Keep the blades of a 26 g toy quadcopter off walls. Four rotors of 40 mm turn about axes 33.5 mm from the centre on the diagonals, their blades between 13.1 and 15.7 mm above a datum plane. The whole must stay within 110 mm in length and width. On that plane, each diagonal offers a flat leaf 4 mm wide that runs out to 60.2 mm from the centre. It has a ribbed peg, 1.7 mm across and 2.3 high, at 39.4 mm; a 1.2 mm screw that rises 2.4 mm at 55.8 mm; and a tenon of 1.4 x 2.3 mm, 1.2 high, at 58.6 mm. The motor pod inboard is 7.8 mm across. A wall may push inward on any corner with 9 N. Every gram costs flight time. 50,000 are made a year.

The guard has to bend and spring back, so it is PP, injection moulded in one piece. A round ring 4 mm clear of the discs would be 121 mm wide. Corner arcs of 59.3 mm radius with inward bows between them measure 110 mm and stay 4.3 mm outside the blades. A flat wall then touches at the bows' ends, not at their soft middle.

The 2.9 mm rail has a groove from below that removes about a third of its section and leaves a roof of 0.9 mm and sides of 0.8 mm at mid-height. Posts of 3.2 x 4 mm are cored from below too, and the core fits over the tenon. Each strut is an arch 3.5 mm high with a 1.6 mm hole that the peg's ribs bite into.

A 9 N knock at rail height puts roughly 110 N mm into the strut just inboard of the screw. That is about 28 MPa, close to PP's yield, so a test must confirm it. A finger at mid-bow can still push the slender rail to the blades.

The part in CadQuery (millimetres):

```python
"""Guard."""

import math
import cadquery as cq

DRAFT = 1
LEAN = math.tan(math.radians(DRAFT))
LEAD_IN = 0.3
PLAY = 0.2  # between pieces that must pass each other
CORNERS = {"front left": -45, "rear left": 45, "rear right": 135, "front right": 225}
MOTOR_R = 33.5  # centre to a rotor's axis
PILOT_D = 0.95
CLEAR_D = 1.4
POD_D = 7.8
RAIL_D, RAIL_Z = 2.9, 15.2
GROOVE_W, GROOVE_ROOF = 1.3, 0.9  # the rail is cored from below
RAIL_R = 59.3  # corner arcs, about the centre
KINK_ANGLE, KINK_R = 24.2, 3  # where a corner arc meets a bow, from the bow's middle
BOW = 44.7  # centre to the middle of a bow
GUARD_POST_IN, GUARD_POST_OUT, STRUT_W, STRUT_H, STRUT_WALL = 57, 60.2, 4, 3.5, 1
POST_DRAFT, POST_TAPER, POST_EDGE = 0.6, 0.7, 0.4  # the post's inner face runs up into the rail
PEG_R, PEG_H = 39.4, 2.3  # locates the strut's inner end
PEG_HOLE = 1.6
POST_CORE = (1.6, 2.4)
POST_CORE_TOP = 10
POST_CORE_R = (GUARD_POST_IN + GUARD_POST_OUT) / 2
GUARD_SCREW_R = 55.8
GUARD_PILOT_H = 2.9


def corners(piece):
    """Four copies of a piece on the diagonals, their x pointing outward."""
    return [piece.rotate((0, 0, 0), (0, 0, 1), angle) for angle in CORNERS.values()]


def pin(d, z0, z1, draft=DRAFT):
    """A drafted round pin, d across at z0, that narrows toward z1."""
    return cq.Workplane("XY", origin=(0, 0, z0)).circle(d / 2).extrude(z1 - z0, taper=draft)


def block(length, width, z0, z1, draft=DRAFT):
    """A drafted block, length x width at z0, that narrows toward z1."""
    return cq.Workplane("XY", origin=(0, 0, z0)).rect(length, width).extrude(z1 - z0, taper=draft)


def socket_hole(d, z0, z1, lead=LEAD_IN):
    """The room of a straight hole from z0 to z1, with a lead-in at z0."""
    return (
        cq.Workplane("XZ")
        .polyline([(0, z0), (d / 2 + lead / 2, z0), (d / 2, z0 + math.copysign(lead, z1 - z0)), (d / 2, z1), (0, z1)])
        .close()
        .revolve(360, (0, 0, 0), (0, 1, 0))
    )


def post_plan(inside, outside, width):
    """The section of a guard post, with its outer edges rounded."""
    return (
        cq.Sketch()
        .push([((inside + outside) / 2, 0)])
        .rect(outside - inside, width)
        .reset()
        .vertices(">X")
        .fillet(POST_EDGE)
        .reset()
    )


def rail_line():
    """Four corner arcs and four inward bows, rounded where they meet."""
    def at(radius, angle):
        return (radius * math.cos(math.radians(angle)), radius * math.sin(math.radians(angle)))

    plan = cq.Workplane("XY", origin=(0, 0, RAIL_Z)).moveTo(*at(RAIL_R, -KINK_ANGLE))
    for side in range(0, 360, 90):
        plan = (
            plan
            .threePointArc(at(BOW, side), at(RAIL_R, side + KINK_ANGLE))
            .threePointArc(at(RAIL_R, side + 45), at(RAIL_R, side + 90 - KINK_ANGLE))
        )
    wire = plan.close().val()
    return wire.fillet2D(KINK_R, wire.Vertices())


def arch(plane, width, height):
    """A round-topped section, with the middle of its base at its origin."""
    top = width / 2 - (height - width / 2) * LEAN
    return (
        cq.Workplane(plane)
        .moveTo(-top, height - top)
        .lineTo(-width / 2, 0)
        .lineTo(width / 2, 0)
        .lineTo(top, height - top)
        .threePointArc((0, height), (-top, height - top))
        .close()
    )


POST_LEAN = RAIL_Z * math.tan(math.radians(POST_DRAFT))


def strut_hollows():
    """In a strut's underside: the peg's hole, a groove, the screw's pilot and the post's core."""
    depth, width = POST_CORE
    peg_hole = socket_hole(PEG_HOLE, 0, PEG_H + LEAD_IN).translate((PEG_R, 0, 0))
    groove = arch(
        cq.Plane.named("YZ", (PEG_R + PEG_HOLE, 0, 0)), STRUT_W - 2 * STRUT_WALL, STRUT_H - STRUT_WALL
    ).extrude(GUARD_SCREW_R - PEG_R - PEG_HOLE - CLEAR_D)
    pilot = socket_hole(PILOT_D, 0, GUARD_PILOT_H).translate((GUARD_SCREW_R, 0, 0))
    sections = []
    for z in (0, POST_CORE_TOP):
        taper = POST_TAPER * z / RAIL_Z
        section = (
            cq.Sketch()
            .rect(depth - taper - z * LEAN / 2, width - z * LEAN)
            .reset()
            .vertices()
            .fillet(PLAY)
            .reset()
        )
        sections.append(section.moved(cq.Location((POST_CORE_R + taper / 2 - z * LEAN / 4, 0, z))))
    core = cq.Workplane("XY").placeSketch(*sections).loft(ruled=True)
    return peg_hole.union(groove).union(pilot).union(core)


def guard_leg():
    """A post with the upper half of its strut, along +x from the aircraft's centre."""
    foot = post_plan(GUARD_POST_IN, GUARD_POST_OUT, STRUT_W)
    head = post_plan(GUARD_POST_IN + POST_TAPER, GUARD_POST_OUT + POST_LEAN, STRUT_W + 2 * POST_LEAN)
    post = cq.Workplane("XY").placeSketch(foot, head.moved(cq.Location((0, 0, RAIL_Z)))).loft(ruled=True)
    strut = arch(cq.Plane.named("YZ", (MOTOR_R, 0, 0)), STRUT_W, STRUT_H).extrude(
        GUARD_POST_IN + STRUT_WALL - MOTOR_R
    )
    return (
        post.union(strut)
        .cut(pin(POD_D + 2 * PLAY, 0, STRUT_H + 1, -POST_DRAFT).translate((MOTOR_R, 0, 0)))
        .cut(strut_hollows())
    )


def rail_groove():
    """The groove in the rail's underside. It stops beside each post."""
    line = rail_line()
    along = line.tangentAt(0)
    base = line.positionAt(0) - cq.Vector(0, 0, RAIL_D / 2 + GROOVE_ROOF)
    plane = cq.Plane(base, along.cross(cq.Vector(0, 0, -1)), along)
    groove = arch(plane, GROOVE_W, RAIL_D).sweep(line, transition="transformed")
    stop = block(2 * RAIL_D, STRUT_W + 2 * STRUT_WALL, RAIL_Z + RAIL_D, RAIL_Z - RAIL_D)
    for piece in corners(stop.translate((RAIL_R, 0, 0))):
        groove = groove.cut(piece)
    return groove


line = rail_line()
guard = (
    cq.Workplane(cq.Plane(line.positionAt(0), (0, 0, 1), line.tangentAt(0)))
    .circle(RAIL_D / 2)
    .sweep(line, transition="transformed")
    .cut(rail_groove())
)
for leg in corners(guard_leg()):
    guard = guard.union(leg)

result = guard
```
